Please design the rod that guides a rocking clamp in a drive tray. It passes through three fixed ears of 0.76 steel sheet with 3.25 holes. Measured from the drive's connector end, their outer faces are 4.0 and 100.76 mm away, and the middle ear is at 70.5. The clamp's own ears lie just inside the outer two, with slots 3.25 wide that slide on the rod and stop against it.

A torsion spring with a 4.0 bore sits on it from 19.5 to 39 mm and leans on it with up to 40 N. The rod goes in last, from the front, through all the holes in turn, and must then stay put for good. At the rear it may not pass the connector end. We build 200,000 trays a year, with one rod in each.

The holes ask for 3 mm, and that is also strong enough. The spring's 40 N, spread over its length between ears 66 mm apart, bends the rod with about 520 N mm, or 195 MPa. A 2.5 mm rod would see 340.

It is C10C wire, cold headed and nickel plated. A head 4.2 across and 2.2 high stops it at the front ear. The other end has a 0.6 chamfer that leads it through the holes.

A groove 2.5 in diameter and 0.5 wide takes a standard E-clip behind the rear ear, with 0.25 of end play. The groove is rolled, so nothing has to be turned. The rod ends 1.5 beyond it, 1.85 mm short of the connector end.

The model, in CadQuery:

```python
"""Rod. Origin under the head."""

import cadquery as cq

CLIP_GROOVE = 2.5
CLIP_T = 0.4
BT = 0.76
BRACKET_X = (4, 148.5)
EAR_X = (70.5, 100)
ROD_X = (BRACKET_X[0], EAR_X[1] + BT)
ROD_D = 3
ROD_HEAD = (4.2, 2.2)
ROD_PLAY, ROD_END, ROD_POINT = 0.15, 1.5, 0.6


def rod_groove():
    """The two walls of the clip's groove, along the rod from its head."""
    near = ROD_X[0] - ROD_X[1] - ROD_PLAY
    return near - CLIP_T - 0.1, near


(across, height), (far, near) = ROD_HEAD, rod_groove()
end = far - ROD_END

head = cq.Workplane("XY").circle(across / 2).extrude(height).faces(">Z").edges().fillet(0.4)
shank = cq.Workplane("XY").circle(ROD_D / 2).extrude(end).faces("<Z").edges().chamfer(ROD_POINT)
groove = (
    cq.Workplane("XY", origin=(0, 0, far))
    .circle(ROD_D)
    .circle(CLIP_GROOVE / 2)
    .extrude(near - far)
)
rod = head.union(shank).cut(groove)

result = rod
```
